Patients on a trunk trainer lean forward against two padded rolls, and each roll needs a bar through it. The bar lies across the top of a 38 mm post. From the post's axis, the roll covers the bar from 84 to 324 mm in front. A hand grip of 30 mm tube plugs into the bar's front end and reaches back to 40 mm from the post; it has an M8 thread in its side at 60 mm and must come out so that the roll can be changed. Behind the post there is only free space. The patient's push of 500 N runs mostly along the bar; in the worst case someone leans on the roll's front end and loads the bar crosswise with 500 N, 300 mm out. With two on each machine, 240 are made a year.

The grip settles the inside and the post the outside: a cold-drawn tube of 38 × 3.8 mm has a bore of 30.4 mm, in which the 30 mm grip slides without machining. The same 38 mm as the post gives a clean saddle joint.

At the post the load bends it with 500 × 0.3 = 150 N m. The tube's section modulus is 3,180 mm³, so the stress is 47 MPa, low for S355 next to a weld.

It is sawn square to 355 mm: 324 mm forward, flush with the roll's end, and 31 mm behind the post's axis, which leaves 12 mm beyond the post for the weld and a plastic end plug.

The only other feature is a 9 mm hole through one wall, 60 mm in front of the post, for the screw that holds the grip. It lies behind the roll, so a key reaches it.

The part in CadQuery (millimetres):

```python
"""Shoulder bar."""

import cadquery as cq

YOKE_TUBE = dict(type="tube", d=38, wall=3.8)  # cold-drawn to EN 10305-1, ordered by its outside and its bore of 30.4 +-0.15
BAR_REAR = 31
YOKE_R = YOKE_TUBE["d"] / 2
PAD_FRONT = -324
GRIP_SCREW = -60
CLEAR = {3: 3.4, 4: 4.5, 5: 5.5, 6: 6.6, 8: 9, 10: 11, 12: 13.5}

bar = (
    cq.Workplane("YZ", origin=(PAD_FRONT, 0, 0))
    .circle(YOKE_R)
    .circle(YOKE_R - YOKE_TUBE["wall"])
    .extrude(BAR_REAR - PAD_FRONT)
)
grip_hole = cq.Workplane("XZ", origin=(GRIP_SCREW, 0, 0)).circle(CLEAR[8] / 2).extrude(YOKE_R + 1)

result = bar.cut(grip_hole)
```
